One pinion design is to serve two axes of a robot. It sits on a gear reducer's shaft and drives a straight rack: module 2, 20 degrees, 20 mm wide, with its pitch line 24 mm from the shaft's axis.

Measure along the shaft from its shoulder. The shaft is 22 mm in diameter and 36 mm long, with a 6 mm key standing 2.5 mm proud over 30 mm of it, and a thread in its end for a screw and a 28 mm washer. On one axis the rack lies from 18 to 38 mm; on the other it lies from 4 to 24 mm.

The worst tooth force is 3,120 N on the first axis and 1,410 N on the second, at up to 600 rpm, reversing all day. Play in the mesh should be about 0.15 mm. 200 a year.

The two racks lie at different distances from the shoulder, so the teeth sit at one end and a plain hub at the other. Turned round, the same pinion meets either rack: over 19 mm with the hub first, and over the full 20 mm with the teeth first.

- **Teeth:** 24 of module 2 give the 24 mm pitch radius. They are hobbed 0.15 mm thin for play, over a 24 mm face. Bending is 3,120 / (19 x 2 x 0.337) = 244 MPa at peak, so C45 with induction-hardened teeth.
- **Length:** 37 mm, 1 mm longer than the shaft, so the washer clamps the pinion and not the shaft's end.
- **Hub:** 36 mm outside leaves 4.2 mm of metal over the keyway.
- **Bore:** ground after hardening so that the teeth run true. The keyway is broached right through; the key sees 75 N m / 11 mm = 6.8 kN, or 91 MPa.

The model, in build123d:

```python
"""Hub pinion. For a reducer's keyed shaft (DIN 6885).

Z = 0 is the toothed end: it lies against the shaft's shoulder on the second axis, and under the washer, 37 mm from the shoulder, on the first.
"""

import math
from build123d import *

LEAD_IN = 0.5
JOURNAL = 0.01
Z = Vector(0, 0, 1)
SIDES = (-1, 1)
MODULE = 2
TEETH = 24
PRESSURE_ANGLE = 20
BACKLASH = 0.15
PINION_R, TOOTH_PITCH = MODULE * TEETH / 2, math.pi * MODULE
PINION_L = 37
PINION_FACE = 24
PINION_HUB = 36
FRAME_80 = dict(size=80, pilot=70, circle=90, rotor=(19, 35), screw=5, series="PLE80", reducer=88, flange=0, spigot=60, nose=3, shoulder=4, holes=70, thread=6, shaft=(20, 40), end=6, key=(6, 2.8))
FRAME_90 = FRAME_80 | dict(series="AB090", reducer=96, flange=90, spigot=80, nose=10, shoulder=12, holes=100, shaft=(22, 48), end=8)  # its output bearings carry a pinion: 3,250 N


def middle(pair):
    return (pair[0] + pair[1]) / 2


def span(pair):
    return pair[1] - pair[0]


ON_BASE = (Align.CENTER, Align.CENTER, Align.MIN)
CUT = Mode.SUBTRACT


def about(width, centre=0):
    return centre - width / 2, centre + width / 2


def slab(x, y, z, mode=Mode.ADD):
    """A block between two limits on each axis."""
    with Locations((middle(x), middle(y), middle(z))):
        Box(abs(span(x)), abs(span(y)), abs(span(z)), mode=mode)


def barrel(d, z0, z1, mode=Mode.ADD, at=((0, 0),)):
    """Cylinders along Z, at points or places."""
    with Locations(*at), Locations((0, 0, (z0 + z1) / 2)):
        Cylinder(d / 2, abs(z1 - z0), mode=mode)


def lead_in(d, z, way, at=((0, 0),)):
    """The chamfer at the mouth of a bore that opens toward way along Z."""
    with Locations(*at), Locations(Pos(0, 0, z - way * LEAD_IN) * Rot(90 - 90 * way, 0, 0)):
        Cone(d / 2, d / 2 + LEAD_IN, LEAD_IN, align=ON_BASE, mode=CUT)


def gear(z):
    """The involute pinion's section, with a tooth on +X."""
    alpha = math.radians(PRESSURE_ANGLE)
    base, root, tip = PINION_R * math.cos(alpha), PINION_R - 1.25 * MODULE, PINION_R + MODULE

    def flank(r, tooth, side):
        roll = math.acos(base / max(r, base))
        half = (TOOTH_PITCH / 2 - BACKLASH) / (2 * PINION_R) + math.tan(alpha) - alpha - math.tan(roll) + roll
        return Vector(r, 0).rotate(Axis.Z, 360 * tooth / TEETH + side * math.degrees(half))

    with BuildSketch(Plane.XY.offset(z)) as sketch:
        with BuildLine():
            for tooth in range(TEETH):
                for side in SIDES:
                    Line(flank(root, tooth, side), flank(base, tooth, side))
                    ThreePointArc(*(flank(r, tooth, side) for r in (base, PINION_R, tip)))
                RadiusArc(flank(tip, tooth, -1), flank(tip, tooth, 1), -tip)
                RadiusArc(flank(root, tooth, 1), flank(root, tooth + 1, -1), -root)
        make_face()
    return sketch.sketch


bore, (key_w, key_h) = FRAME_90["shaft"][0], FRAME_90["key"]
with BuildPart() as part:
    barrel(PINION_HUB, PINION_FACE, PINION_L)
    chamfer(part.edges().sort_by(Axis.Z)[-1], LEAD_IN)
    extrude(gear(0), PINION_FACE, dir=Z)
    barrel(bore + JOURNAL, 0, PINION_L, CUT)
    for z, way in ((0, -1), (PINION_L, 1)):
        lead_in(bore, z, way)
    slab((0, bore / 2 + key_h), about(key_w), (0, PINION_L), CUT)

result = part.part
```
